The turning frame of a six-place pipette stand steadies the pipettes' lower bodies, 15 to 25 mm across, and carries the disc they hang from, whose notch floors are 54 mm from the axis; it takes about 8 N down, 169 N mm of tilt and a 50 N upward snatch. Heights are from its foot, which runs on a 32 mm bush flange with a 27.8 mm tapered collar, over a fixed spindle that narrows from 25 to 23.3 mm at 97 mm; a nut, screwed after the frame onto the spindle's 16 mm tip, which ends at 110 mm, forms a fixed journal that widens from 21.7 mm at 97 mm to 22 mm at 114.8 mm, under a 26 mm retaining rim. The disc rests at 96.5 mm, midway between its notches, where six gaps 2.1 mm wide in a ring 39 to 42 mm across fix its angle; its webs begin 38.4 mm out, its centre hole is 30.4 mm, and an M30 x 2 knob clamps it from 105.5 mm up. Yearly need: 20,000.

Ring, supports and bearing sleeve are one ABS injection moulding, so the lower notches cannot drift from the disc above. Six L-shaped fins join them. Each runs out to the ring, then rises 38.5 mm from the axis to carry the disc inside its webs. Fins thin from 3.5 to 1.8 mm at the top, which draws them from the mould and fits the disc's 2.1 mm gaps.

The ring is 143 mm across, 17 mm high and open above and below. Its 29 mm notches have floors 59 mm out, 5 mm beyond the disc's, because bodies are slimmer than handles.

Two pins form the bore from opposite ends. The upper one leaves a bearing with 0.4 mm of play on the journal, and a funnel below it leads the spindle's tip in during refitting. The neck ends at 114 mm, 0.8 mm under the retaining rim, so the frame turns freely but cannot lift off. Slides form the M30 thread.

CAD program (build123d, mm):

```python
"""Rotor."""

from math import radians, tan
from build123d import *

PLACES = 6
MIDWAY = 180 / PLACES  # fins lie midway between the notches
WALL, INSIDE_ROUND, EDGE_BREAK = 2.5, 0.8, 0.4
DRAFT = 0.5  # long walls, ribs and bores
SKIRT_DRAFT = 1  # rims, skirts, slots and short walls
BASE_H = 31.5
BASE_Z = 1.5  # height of the stand's base above the bench
COLUMN_H = 144
THREAD_LEAD = 1.2
THRUST_T = 1
LEAD_IN = 0.8
NUT_D = 22
JOURNAL_PLAY, END_PLAY = 0.4, 0.8
SLEEVE_D = 33  # at its foot, flush with the stand's fixed column under the bush; it narrows by its draft
RING_D, RING_H, RING_WALL, RING_CORNER, RING_ROUND = 143, 17, 2.7, 1.2, 0.6
NOTCH_D, RING_NOTCH_AT = 29, 73.5
FIN_REACH, FIN_ROUND, FIN_EDGE = 38.5, 5, 0.4
FIN_T = 3.5  # at its foot; it thins by its draft
SLEEVE_H, NECK_D, NECK_H = 101, 30, 13  # the neck is M30x2
DISC_H = 17
DISC_Z = 260
MOUTH_Z = BASE_Z + BASE_H
SHOULDER_Z = MOUTH_Z + COLUMN_H
ROTOR_Z = SHOULDER_Z + THRUST_T
SLEEVE_BORE = SLEEVE_D - 2 * WALL
ROTOR_H = SLEEVE_H + NECK_H
FIN_H = DISC_Z + DISC_H - WALL - ROTOR_Z
UP = (Align.CENTER, Align.CENTER, Align.MIN)


def lean(height, angle=DRAFT):
    return height * tan(radians(angle))


def drafted(d, z0, z1, angle=DRAFT, mode=Mode.ADD):
    """A round of diameter d at z0 that narrows upward to z1; a negative angle widens it."""
    with Locations((0, 0, z0)):
        Cone(d / 2, d / 2 - lean(z1 - z0, angle), z1 - z0, align=UP, mode=mode)


def prism(outline, z0, z1, angle=DRAFT):
    """The same for any outline, which has its size at z0."""
    with BuildPart() as body:
        extrude(Plane.XY.offset(z0) * outline, amount=z1 - z0, dir=(0, 0, 1))
        draft(body.faces().filter_by(Axis.Z, reverse=True), Plane.XY.offset(z0), angle)
    return body.part


def circles_at(part, z):
    """The circular edges at height z, smallest first."""
    return part.edges().filter_by(GeomType.CIRCLE).filter_by_position(Axis.Z, z - 0.01, z + 0.01).sort_by(SortBy.RADIUS)


def notched(d, notch_at, height, inset=0, angle=SKIRT_DRAFT, corner=1):
    """The ring's outside or its opening: a drafted disc with a round notch at each place."""
    with BuildSketch() as outline:
        Circle(d / 2 - inset)
        with PolarLocations(notch_at, PLACES):
            Circle(NOTCH_D / 2 + inset, mode=Mode.SUBTRACT)
        fillet(outline.vertices(), corner)
    return prism(outline.sketch, 0, height, angle)


def make_fin():
    root, end = SLEEVE_BORE / 2, (RING_D - RING_WALL) / 2
    with BuildPart() as fin:
        with BuildSketch(Plane.XZ) as side:
            Polygon((root, 0), (end, 0), (end, RING_H), (FIN_REACH, RING_H), (FIN_REACH - lean(FIN_H - RING_H), FIN_H), (root, FIN_H), align=None)
            fillet(side.vertices().sort_by_distance((FIN_REACH, RING_H))[0], FIN_ROUND)
        extrude(amount=FIN_T, both=True)
        with BuildSketch(Plane.YZ):
            Trapezoid(FIN_T, FIN_H, 90 - DRAFT, align=(Align.CENTER, Align.MIN))
        extrude(amount=RING_D, mode=Mode.INTERSECT)
        rims = fin.edges().filter_by(Axis.Y, reverse=True).filter_by_position(Axis.Z, RING_H - 0.01, FIN_H - 1)
        fillet(rims.filter_by_position(Axis.X, FIN_REACH - 1, end - 1), FIN_EDGE)
    return fin.part


ring = notched(RING_D, RING_NOTCH_AT, RING_H, corner=RING_CORNER)
opening = notched(RING_D, RING_NOTCH_AT, RING_H, RING_WALL, -SKIRT_DRAFT, RING_ROUND)
fin = make_fin()
sleeve_top, bearing = SLEEVE_BORE - 2 * lean(SLEEVE_H - WALL), NUT_D + JOURNAL_PLAY - 2 * lean(NECK_H + END_PLAY)
with BuildPart() as rotor:
    add(ring)
    fillet(rotor.edges().group_by(Axis.Z)[-1], RING_ROUND)
    add(opening, mode=Mode.SUBTRACT)
    drafted(SLEEVE_D, 0, SLEEVE_H)
    with Locations((0, 0, SLEEVE_H)):
        Cylinder(NECK_D / 2, NECK_H, align=UP)
    chamfer(circles_at(rotor, ROTOR_H), THREAD_LEAD)
    with PolarLocations(0, PLACES, MIDWAY):
        add(fin)
    fillet([e for e in rotor.edges() if abs(e.length - FIN_H) < 1], INSIDE_ROUND)  # the fins' roots
    with BuildSketch(Plane.XZ):  # a funnel leads the spindle's tip into the neck, whose bore is the upper bearing
        Polygon((0, 0), (SLEEVE_BORE / 2, 0), (sleeve_top / 2, SLEEVE_H - WALL), (bearing / 2, SLEEVE_H),
                (bearing / 2 + lean(NECK_H), ROTOR_H), (0, ROTOR_H), align=None)
    revolve(axis=Axis.Z, mode=Mode.SUBTRACT)
    chamfer([e for e in circles_at(rotor, 0) if e.is_closed], LEAD_IN)
    chamfer(circles_at(rotor, ROTOR_H)[0], EDGE_BREAK)

result = rotor.part
```
